This is the body of a motor's optical encoder, 3,000 a year, working at up to 85 °C in a round room 80 mm across. In mm from a datum plane square to the spindle, plus to the rear, it holds two 6801 bearings (12 x 21 x 5) at -13 to -8 and -5 to 0, and a 15 x 13 x 1.5 grating, centred at (22, 0), whose rear face lies at 1.2, just ahead of a turning disc 57 across; three lamps in 4.65 cans shine through it from (18, -3.5), (22, 3.5) and (26, -3.5), each on its own tracks only. The lamps' board lies against -6.8, with M3 screws at (20, ±14) and a 2.5 x 5 connector passing rearward at (29, -13); a second board rests at 7.5 on M3 screws at (±25, ±21), and a flexible support meets the body at -16.2 with M3 screws at (0, ±27.5).

Bosses at four heights on both sides of a plate suit a pressure die casting in A380: a 3 mm plate, 74 mm across, parted at its front face, with drafted bosses. Only the bearing seats, the post tops, the grating's nest and the holes are machined.

The bearings sit in a 28 mm boss, parted by a 3 mm shoulder. From 20 to 85 °C the aluminium seat outgrows a steel ring by about 10 × 10⁻⁶ × 21 × 65 = 0.014 mm, so a light press would let go. The seats are therefore 21.02 mm, with room for a bonding compound.

The grating lies in a nest 0.3 mm deep, with 0.2 mm of play so that it can be centred before it is glued. Each lamp has its own 4.8 mm bore, which shades it from its neighbours. The four board posts stand just outside the disc, about 0.9 mm clear.

CAD program (FreeCAD, mm):

```python
"""Encoder base. It carries the bearings, the lamps in bores that shade them from each other, and the grating in a nest."""

import math
import FreeCAD as App
import Part
from FreeCAD import Vector

PITCH = {3: 0.5, 4: 0.7, 5: 0.8}
STOCK = 0.5
EDGE = 0.3


def ring_of(radius, angles):
    return [(radius * math.cos(math.radians(a)), radius * math.sin(math.radians(a))) for a in angles]


def corners_of(x, y):
    return [(x, y), (-x, y), (-x, -y), (x, -y)]


COUPLING_AT = 236
COUPLING_T = 0.3
COUPLING_R = 27.5
COUPLING_SCREWS = ring_of(COUPLING_R, (90, 270))
DISC_HUB_AT = 236.5
ENCODER_BEARING, BEARING_LEAD, BEARING_LAND, BASE_BORE = (12, 21, 5), 3, 3, 19  # 6801: the first lies so far behind the spindle's front end (DISC_HUB_AT), and the base's shoulder parts them
BEARING_BOND = 0.02  # play for the glue round the outer rings
BASE_BOSS_L = 2 * ENCODER_BEARING[2] + BEARING_LAND
BASE_AT, BASE_D, BASE_T, BASE_BOSS_D = DISC_HUB_AT + BEARING_LEAD + BASE_BOSS_L, 74, 3, 28  # its origin is its rear face
POSTS, POST_TOP, POST_D, POST_THREAD = corners_of(25, 21), 7.5, 6, 6
TRACK_R, LAMP_PITCH, LAMP_STAGGER = 22, 4, 3.5
LAMPS = [(TRACK_R + k * LAMP_PITCH, LAMP_STAGGER * (1 - 2 * abs(k))) for k in (-1, 0, 1)]
LAMP_BORE = 4.8
LAMP_SEAT = -6.8
LAMP_SCREWS, LAMP_HEADER, HEADER_HOLE = [(20, -14), (20, 14)], (29, -13), 6.5
GRATING = (15, 13, 1.5, 2)
NEST_DEPTH = 0.3
CENTRING = 0.2  # play of grating and disc: both are set to the unit's own axis within 0.005 under a microscope, and their glue is then cured by light


def section(corners):
    """Half of a round piece's section, through corners (r, z) or (r, z, corner radius)."""
    points = [Vector(c[0], 0, c[1]) for c in corners]
    bends = []
    for i, corner in enumerate(corners):
        point = points[i]
        if len(corner) == 2:
            bends.append((point, None, point))
            continue
        radius = corner[2]
        back = (points[i - 1] - point).normalize()
        ahead = (points[(i + 1) % len(points)] - point).normalize()
        half = back.getAngle(ahead) / 2
        length = radius / math.tan(half)
        middle = point + (back + ahead).normalize() * (radius / math.sin(half) - radius)
        bends.append((point + back * length, middle, point + ahead * length))
    edges = []
    for i, (start, middle, end) in enumerate(bends):
        if middle is not None:
            edges.append(Part.Arc(start, middle, end).toShape())
        edges.append(Part.LineSegment(end, bends[(i + 1) % len(bends)][0]).toShape())
    return Part.Face(Part.Wire(edges))


def turned(corners):
    """A round piece about Z."""
    return section(corners).revolve(Vector(0, 0, 0), Vector(0, 0, 1), 360)


def holes(spots, d, start, end):
    """Holes along Z, from start to end."""
    return [Part.makeCylinder(d / 2, abs(end - start), Vector(x, y, min(start, end))) for x, y in spots]


def tapped_holes(spots, d, start, end):
    """Blind threads along Z, drilled three pitches deeper."""
    return holes(spots, d, start, end) + holes(spots, d - PITCH[d], end, end + math.copysign(3 * PITCH[d], end - start))


def bosses(spots, d, wall, end, draft=2, foot=1):
    """Cast bosses along Z, d across at their end, that blend into a wall."""
    root, below = d / 2 + abs(end - wall) * math.tan(math.radians(draft)), wall - math.copysign(1, end - wall)
    boss = turned([(0, below), (root + foot, below), (root + foot, wall), (root, wall, foot), (d / 2, end), (0, end)])
    return [boss.translated(Vector(x, y, 0)) for x, y in spots]


def turned_off(profile, way):
    """What the lathe takes out of a bore, up to its profile; way is -1 in front, 1 behind."""
    r0, z1 = profile[0][0], profile[-1][1]
    far = way * (max(way * z for _, z in profile) + 3)
    return turned([*profile, (0, z1), (0, far), (r0, far)])


BASE_SEAT_R = (ENCODER_BEARING[1] + BEARING_BOND) / 2
BASE_REAR_BORE = [(BASE_SEAT_R + EDGE, 0), (BASE_SEAT_R, -EDGE), (BASE_SEAT_R, -ENCODER_BEARING[2]), (BASE_BORE / 2 - 0.5, -ENCODER_BEARING[2])]
BASE_FRONT_BORE = [(r, -BASE_BOSS_L - z) for r, z in BASE_REAR_BORE]
COUPLING_SEAT, COUPLING_THREAD = COUPLING_AT + COUPLING_T - BASE_AT, 6.5
NEST = (GRATING[0] + CENTRING, GRATING[1] + CENTRING, GRATING[3] + CENTRING / 2)


def base_casting():
    """Parted at the plate's front face."""
    land = ENCODER_BEARING[2] - STOCK
    casting = turned([(BASE_BORE / 2 - 0.8, -land), (BASE_SEAT_R - 0.7, -land, 0.6), (BASE_SEAT_R - 0.3, 0), (BASE_D / 2 - 0.2, 0, 0.8), (BASE_D / 2, -BASE_T), (BASE_BOSS_D / 2, -BASE_T, 1),
                      (BASE_BOSS_D / 2 - 0.4, -BASE_BOSS_L), (BASE_SEAT_R - 0.3, -BASE_BOSS_L), (BASE_SEAT_R - 0.7, land - BASE_BOSS_L, 0.6), (BASE_BORE / 2 - 0.5, land - BASE_BOSS_L)])
    return casting.multiFuse(
        bosses(POSTS, POST_D, 0, POST_TOP + STOCK, foot=0.8)
        + bosses(LAMP_SCREWS, 6.4, -BASE_T, LAMP_SEAT, draft=5)
        + bosses(COUPLING_SCREWS, 6.4, -BASE_T, COUPLING_SEAT)
    ).removeSplitter()


base = base_casting()
base = base.cut(turned_off(BASE_REAR_BORE, 1))
base = base.cut(turned_off(BASE_FRONT_BORE, -1))
base = base.cut(Part.makeBox(BASE_D, BASE_D, STOCK + 1, Vector(-BASE_D / 2, -BASE_D / 2, POST_TOP)))
base = base.cut(holes([(0, 0)], BASE_BORE, -BASE_BOSS_L, 0))

nest = Part.makeBox(NEST[0], NEST[1], NEST_DEPTH, Vector(TRACK_R - NEST[0] / 2, -NEST[1] / 2, -NEST_DEPTH))
nest = nest.makeFillet(NEST[2], [e for e in nest.Edges if e.BoundBox.ZLength > NEST_DEPTH / 2])
base = base.cut(nest)

base = base.cut(holes(LAMPS, LAMP_BORE, -BASE_T, 0))
base = base.cut(holes([LAMP_HEADER], HEADER_HOLE, -BASE_T, 0))
base = base.cut(tapped_holes(POSTS, 3, POST_TOP, POST_TOP - POST_THREAD))
base = base.cut(tapped_holes(COUPLING_SCREWS, 3, COUPLING_SEAT, COUPLING_SEAT + COUPLING_THREAD))
base = base.cut(holes(LAMP_SCREWS, 3, LAMP_SEAT, 0))

result = base.removeSplitter()
Part.show(result)
```
